- Carries an electronics box and a cable-conduit holder on the rear of a robot's column.
- Datum: the middle of three M8 threads in a level pad, 45 mm apart in a line across the robot. The pad is an oval of 144 × 52 mm. The middle thread is also the column's earth point.
- Box: 204 high × 150 wide, 1.5 kg, its back upright and 90 mm behind the datum. It reaches from 55 mm left to 95 mm right of the datum, and from 10 to 214 mm below the pad. Two M6 holes lie 18 mm to the left, 28 and 196 mm below the pad.
- Conduit holder: stands level, with two M10 holes 88 mm to the right, one 68 behind and one 8 ahead of the datum. Allow 200 N of cable pull.
- The column's rear wall is 70 mm behind the datum; nuts need room in front of the box.
- Coolant splash, constant shaking.
- 300 needed yearly.

One level face and one upright face meet along an edge, so a single bend in laser-cut sheet does the job. The foot is 112 long, the leg 225 and the width 180, which backs the whole box and reaches past the conduit holder's bolts.

The sheet is 4.76 mm S235. The holder hangs 43 mm outside the nearest pad screw: 200 N × 43 mm on a section of 112 × 4.76² / 6 gives about 20 MPa. The leg's inner face clears the column by 15 mm, enough for the M6 nuts.

The inside bend radius is 6. The nearest hole's edge, that of the conduit holder's rear bolt, is 16.5 mm from the outer corner and the bend ends at 10.8. That leaves 5.7 mm, where this sheet wants about twice its thickness, 9.5, so bending would pull the hole out of round: it is laser-cut to 8 and drilled out to 11 after bending. Outer corners are rounded to 8. The plate is painted against coolant, with the earth point masked on both faces: the ring lugs touch bare steel above, and so does the pad below, through which the column is earthed.

CAD program (build123d, mm):

```python
"""Angle plate, drawn upside down: x points forward, y to the robot's right and z down.

The origin is the bend's outer corner, 90 behind the brief's datum and a sheet's thickness above the pad.
"""

from collections import namedtuple
from build123d import *

CLEAR = {3: 3.2, 4: 4.5, 5: 5.5, 6: 6.6, 8: 9, 10: 11, 12: 13.5, 16: 17.5, 20: 22, 24: 25}
SHEET = 4.76
BEND_R, CORNER_R = 6, 8
PAD_X = -182
PAD_TOP = 690
ANGLE_X, ANGLE_LOW = -272, 470
RDC_Y = -20
RDC_Z = 578
HOLDER_FEET = 38
WAYS = {"+X": (1, 0, 0), "-X": (-1, 0, 0), "+Y": (0, 1, 0), "-Y": (0, -1, 0), "+Z": (0, 0, 1), "-Z": (0, 0, -1)}
ORIGIN = Location()


def on(x, y, z, way="+Z", turn=0):
    """A place whose z points that way."""
    return Plane((x, y, z), (0, 0, 1) if "X" in way else (1, 0, 0), WAYS[way]).location * Rot(0, 0, turn)


def pair_of(at, x=0, y=0):
    return [at * Pos(x, y, 0), at * Pos(-x, -y, 0)]


COLUMN_EARTH = on(PAD_X, 0, PAD_TOP)
PAD_BOLTS = pair_of(COLUMN_EARTH, y=45)
TOP_HOLDER = on(-212, -88, PAD_TOP + SHEET, turn=90)
TOP_HOLDER_BOLTS = pair_of(TOP_HOLDER, y=HOLDER_FEET)
RDC_SEAT = on(ANGLE_X, RDC_Y, RDC_Z, "-X")
RDC_BOLTS = pair_of(Pos(0, 38, 0), x=84)


def turn(profile, at=ORIGIN, mode=Mode.ADD, rounds=None):
    """Revolves (radius, z) points about z of a place, or of each of a list of places. rounds: {point's number: radius}."""
    with BuildSketch() as section:
        Polygon(*profile, align=None)
        for k, radius in (rounds or {}).items():
            fillet(section.vertices().sort_by_distance((*profile[k], 0))[0], radius)
    solid = revolve(Plane.XZ * section.face(), Axis.Z, mode=Mode.PRIVATE).solid()
    if mode != Mode.PRIVATE:
        with Locations(at):
            add(solid, mode=mode)
    return solid


def disc(radius, z0, z1, at=ORIGIN, bore=0, mode=Mode.ADD):
    return turn([(bore, z0), (radius, z0), (radius, z1), (bore, z1)], at, mode)


def bore(radius, z0, z1, at=ORIGIN, leave=0):
    disc(radius, z0, z1, at, leave, Mode.SUBTRACT)


Angle = namedtuple("Angle", "foot leg y0 y1 foot_holes leg_holes")
ANGLE_SEAT = on(ANGLE_X, 0, PAD_TOP + SHEET, "-Z")
ANGLE_PLATE = Angle(112, PAD_TOP + SHEET - ANGLE_LOW, -70, 110,
                    [(at.position.X - ANGLE_X, -at.position.Y, CLEAR[thread])
                     for places, thread in (([*PAD_BOLTS, COLUMN_EARTH], 8), (TOP_HOLDER_BOLTS, 10)) for at in places],
                    [(p.Z, p.Y, CLEAR[6]) for p in ((ANGLE_SEAT.inverse() * RDC_SEAT * at).position for at in RDC_BOLTS)])
angle = ANGLE_PLATE

with BuildPart() as piece:
    with BuildSketch(Plane.XZ.offset(-angle.y1)) as side:
        Polygon((0, 0), (angle.foot, 0), (angle.foot, SHEET), (SHEET, SHEET), (SHEET, angle.leg), (0, angle.leg), align=None)
        fillet(side.vertices().sort_by_distance((SHEET, SHEET, 0))[0], BEND_R)
        fillet(side.vertices().sort_by_distance((0, 0, 0))[0], BEND_R + SHEET)
    extrude(amount=angle.y1 - angle.y0)
    fillet(piece.edges().filter_by(Axis.Z).group_by(Axis.X)[-1] + piece.edges().filter_by(Axis.X).group_by(Axis.Z)[-1], CORNER_R)
    for x, y, d in angle.foot_holes:
        bore(d / 2, 0, SHEET, on(x, y, 0))
    for z, y, d in angle.leg_holes:
        bore(d / 2, 0, SHEET, on(0, y, z, "+X"))

result = piece.part
```
